Datum: the knee axle; x forward, z up the thigh, y out to the left from the leg's middle plane. Sizes in mm.

- Job: close the open left side of a wearable seat's thigh frame, over its cables and a strut pin.
- Frame: its rim lies at y = 19.5, between z = 6 and 197. From z = 66 up the front edge is x = 42, where a rail begins; below, it runs back through (36, 34) to (23, 6). The rear edge runs from (-28.5, 53) to (20, 158), then straight up.
- Knee hub of the frame: 24 across round the datum, up to y = 23.5; it stays uncovered.
- Frame bosses with 1.7 pilot holes at (x, z) = (20, 44) and (22, 122), level with the rim.
- Strut pin at (-15, 55): boss 16 across up to y = 22.8, then a 12 mm clip; the pin's tip is at y = 24.95.
- The shank's cheek, inner face at y = 24.7, swings over the cover's lower end.
- A rubber hose grommet in the rear edge at z = 185.5 stands 0.4 proud of the rim and must be held down.
- Knocks and greasy hands; no sitting load.
- 3,000 a year.

The cheek and the pin ask for opposite things: the cover must stay low near the knee and rise over the strut pin. So it is a flat shell with its face at y = 23.5, which leaves 1.2 mm under the cheek, and one dome round the pin. The dome is hollow to y = 25.2, a quarter of a millimetre over the pin's tip, and 1.8 mm thick. At the front the rim ends at x = 41.8, 0.2 mm short of the rail. On the frame's own outline it would come to x = 41.98, and a moulding this long cannot keep a gap of 0.02 mm.

PA6-GF30, injection moulded, suits 3,000 a year and takes knocks. All walls lean away from the open side, so the mould needs no slide.

Three screws hold it, with their heads in wells 2.4 mm deep, on 1.6 mm of plastic. Round each, a boss reaches down to the frame's own boss, so tightening does not bend the face. The top one sits beside the grommet, to hold it down. Squeezed by its 0.4 mm, the rubber (9 mm² under the rim, 1.7 mm thick, E about 4 MPa) pushes back with 9 × 4 × 0.4 / 1.7 = 8 N. With the lower two screws alone, the nearer sits 63.5 mm below it, and over that length the shell (I about 37 mm⁴, E about 6,000 MPa) bows up by 0.4 mm under only 0.4 × 3 × 6,000 × 37 / 63.5³ = 1 N, so the rubber would lift the rim instead of being squeezed. From the third screw, 14 mm away, even a strip of the face 25 mm wide (I about 12 mm⁴) takes 0.4 × 3 × 6,000 × 12 / 14³ = 31 N, so the rim lifts by only 0.4 × 8 / (8 + 31) = 0.08 mm.

The frame's designer is asked for a third boss like the others, with its 1.7 pilot hole, at (x, z) = (34, 186). The frame gets this boss on its left side only: on the right, the spring of the seat's height lever lies in that place.

The part in build123d (millimetres):

```python
"""Thigh cover left."""

import functools
import math
from build123d import *

DRAFT = 0.6
FILLET = 2
PIN_SEAT = 22.8
UPPER_PIN = (-15, 55)
SCREW_CLEAR = 2.5
WELL_D = 4.8
BOSS_D = 6
THIGH_Y = 19.5
THIGH_COVER_T = 4
THIGH_COVER_WALL = 1.8
THIGH_TOP = 197
THIGH_REAR = 20
THIGH_SIDE = [(36, 34, 60), (42.4, 66, 40), (42.4, THIGH_TOP, 8), (THIGH_REAR, THIGH_TOP, 5), (THIGH_REAR, 158, 60), (-28.5, 53, 12), (-18, 12, 8)]
COVER_FRONT = 42.22  # the rim lies 0.42 inside it, and so 0.2 short of the rail
THIGH_COVER = [(22.5, 6, 3), THIGH_SIDE[0], (COVER_FRONT, 66, 40), (COVER_FRONT, THIGH_TOP, 8), *THIGH_SIDE[3:-1], (-19, 16, 5), (10, 16, 6)]
THIGH_SCREWS = [(20, 44), (22, 122), (34, 186)]  # the last holds the hose grommet down
EAR_ROOM = 2.4
EAR_DOME = [(-10.6, 10.6, 10), (-10.6, -8, 8), (-2, -22, 5), (11.5, -13, 8), (10.6, 10.6, 10)]  # on the cover, from the upper pin
EAR_SKIRT = [(-10.4, 14, 13), (-10.8, -8, 8), (-2, -29, 6), (16, -16, 12), (15, 14, 11)]


def tan(degrees):
    return math.tan(math.radians(degrees))


def outline(corners, inset=0.0):
    """The face inside corners (u, v, radius), drawn in by inset; small fillets keep their radius."""
    points = [Vector(u, v) for u, v, _ in corners]
    hand = math.copysign(1, sum(p.cross(q).Z for p, q in zip(points, points[1:] + points[:1])))
    arcs = []
    for k, point in enumerate(points):
        a, b = (point - points[k - 1]).normalized(), (points[(k + 1) % len(points)] - point).normalized()
        tip = point + Vector(0, 0, hand).cross(a + b) * (inset / (1 + a.dot(b)))
        turn = math.atan2(a.cross(b).Z, a.dot(b))
        r = corners[k][2] if corners[k][2] <= FILLET else max(corners[k][2] - inset * hand * math.copysign(1, turn), 0.3)
        reach = r * math.tan(abs(turn) / 2)
        arcs.append((tip - a * reach, tip + (b - a).normalized() * r * (1 / math.cos(turn / 2) - 1), tip + b * reach))
    edges = []
    for arc, following in zip(arcs, arcs[1:] + arcs[:1]):
        if (arc[0] - arc[2]).length > 1e-6:
            edges.append(Edge.make_three_point_arc(*arc))
        if (arc[2] - following[0]).length > 1e-6:
            edges.append(Edge.make_line(arc[2], following[0]))
    return Face(Wire(edges))


def oblong(w, h, r=0.0, u=0.0, v=0.0):
    """Corners of a rectangle about (u, v)."""
    return [(u + a * w / 2, v + b * h / 2, r) for a, b in ((-1, -1), (1, -1), (1, 1), (-1, 1))]


def disc(d, u=0.0, v=0.0):
    """Corners of a circle about (u, v)."""
    return oblong(d, d, d / 2, u, v)


def shifted(corners, u, v):
    return [(a + u, b + v, r) for a, b, r in corners]


def stepped(corners, levels, plane=Plane.XY):
    """Sections for a ruled loft: the outline at each level (height, inset)."""
    return [plane.offset(height) * outline(corners, inset) for height, inset in levels]


def drafted(corners, start, end, plane=Plane.XY, draft=DRAFT, inset=0.0):
    """Sections of a wall, boss or core that narrows from start to end."""
    return stepped(corners, [(start, inset), (end, inset + abs(end - start) * tan(draft))], plane)


@functools.cache
def make_thigh_cover_right():
    """The left cover, mirrored."""
    face, ceiling = THIGH_Y + THIGH_COVER_T, THIGH_Y + THIGH_COVER_T - THIGH_COVER_WALL
    ear, roof = shifted(EAR_DOME, *UPPER_PIN), PIN_SEAT + EAR_ROOM + THIGH_COVER_WALL
    with BuildPart() as cover:
        loft(stepped(THIGH_COVER, [(THIGH_Y, 0.42), (THIGH_Y + 1.4, 0.5), (face, 3)], Plane.XZ), ruled=True)
        loft(stepped(shifted(EAR_SKIRT, *UPPER_PIN), [(THIGH_Y, 0), (face - 0.2, 0.3)], Plane.XZ)
             + stepped(ear, [(face + 1.4, 0.9), (roof - 0.8, 2.2), (roof, 4)], Plane.XZ), ruled=True)
        loft(stepped(THIGH_COVER, [(THIGH_Y - 1, 1.9), (THIGH_Y + 0.6, 2.1), (ceiling, 3.6)], Plane.XZ), ruled=True, mode=Mode.SUBTRACT)
        loft(stepped(ear, [(THIGH_Y - 1, 2.1), (PIN_SEAT + 0.1, 2.3), (PIN_SEAT + EAR_ROOM, 4.2)], Plane.XZ), ruled=True, mode=Mode.SUBTRACT)
        for x, z in THIGH_SCREWS:
            loft(drafted(disc(BOSS_D + 1.6, x, z), ceiling + 0.5, THIGH_Y, Plane.XZ, 3), ruled=True)
        with Locations(*[Plane.XZ * Pos(x, z, face) for x, z in THIGH_SCREWS]):
            CounterBoreHole(SCREW_CLEAR / 2, WELL_D / 2, THIGH_COVER_T - 1.6, depth=6)
    return cover.part


with BuildPart() as cover:
    add(mirror(make_thigh_cover_right(), Plane.XZ, mode=Mode.PRIVATE))

result = cover.part
```
